Design the hub that joins a track sprocket to its gearbox shaft on a remote-controlled mower. Two per machine, 800 a year.

Measure from the shaft's shoulder, which is 30 mm across. From there the shaft is 25 mm in diameter and 43 mm long, with an 8 × 7 × 32 key whose middle is at 21 mm. The sprocket is a 10 mm steel plate with a 50.3 mm bore, and its middle must sit at 17 mm. An end cap closes the outer end. It is held by two M8 screws on a 46 mm circle, square to the key, and a central screw into the shaft pulls it against the hub.

Torque is 90 N m, 180 at peak, in both directions. The track's guide lugs sweep past at a radius of 42 mm. Expect mud and water.

Torque enters through the key, and that sets the material. At 180 N m the key pushes with 180 / 0.0125 = 14.4 kN on 3 × 24 mm, which is 200 MPa. S355 carries that and also welds well to the sprocket.

The hub is turned with a 50 mm seat for the first 22 mm and a 64 mm head beyond. The plate slides on from the inner side and stops against the head, which puts its middle at 17 mm before welding. The head's radius of 32 mm leaves 10 mm to the guide lugs.

The length is 44 mm, 1 mm more than the shaft, so the cap clamps the hub and not the shaft's end. The keyway is broached right through. The two M8 holes are threaded 14 mm deep and end inside the head, because the seat behind it is too narrow for them.

The model, in build123d:

```python
"""Sprocket hub."""

import math
from build123d import *

TRACK_Y = 545
SPROCKET_T = 10
HUB_D = 64
HUB_SEAT_D = 50
HUB_IN = 528
HUB_OUT = 572
CAP_SCREWS = 46
CAP_THREAD = 14
SHAFT_D = 25
KEY_W = 8
KEYWAY_OVER = 3.3


def polar(centre, length, angle):
    return centre[0] + length * math.cos(math.radians(angle)), centre[1] + length * math.sin(math.radians(angle))


def ring(centre, diameter, count, first=0):
    return [polar(centre, diameter / 2, first + 360 * k / count) for k in range(count)]


def outline(points, plane=Plane.XY):
    """A polygon; a third number rounds that corner."""
    with BuildSketch(plane) as shape:
        Polygon(*[p[:2] for p in points], align=None)
        for x, y, radius in (p for p in points if len(p) > 2):
            fillet(shape.vertices().sort_by_distance((x, y, 0))[0], radius)
    return shape.sketch


def turned(profile):
    """The half section of a round piece: radius and height."""
    return outline(profile, Plane.XZ)


def tapped(d, pitch, depth, top, way=-1):
    """The half section of a blind tapped hole on the axis, with its tap drill's hole three pitches deeper."""
    core, end = (d - pitch) / 2, depth + 3 * pitch
    return turned([(0, top), (d / 2, top), (d / 2, top + way * depth), (core, top + way * depth), (core, top + way * end), (0, top + way * (end + 0.36 * core))])


def keyway(bore, width=KEY_W, over=KEYWAY_OVER):
    with BuildSketch() as shape:
        Rectangle(bore / 2 + over, width, align=(Align.MIN, Align.CENTER))
    return shape.sketch


HUB_L, HUB_STEP = HUB_OUT - HUB_IN, TRACK_Y + SPROCKET_T / 2 - HUB_IN

bore, seat, r = SHAFT_D / 2, HUB_SEAT_D / 2, HUB_D / 2
with BuildPart() as part:
    revolve(turned([(bore + 0.5, 0), (seat - 1, 0), (seat, 1), (seat, HUB_STEP), (r, HUB_STEP), (r, HUB_L - 1), (r - 1, HUB_L), (bore, HUB_L), (bore, 0.5)]), Axis.Z)
    extrude(keyway(SHAFT_D), HUB_L, mode=Mode.SUBTRACT)
    for x, y in ring((0, 0), CAP_SCREWS, 2, 90):
        revolve(tapped(8, 1.25, CAP_THREAD, HUB_L).moved(Pos(x, y)), Axis((x, y, 0), (0, 0, 1)), mode=Mode.SUBTRACT)

result = part.part
```
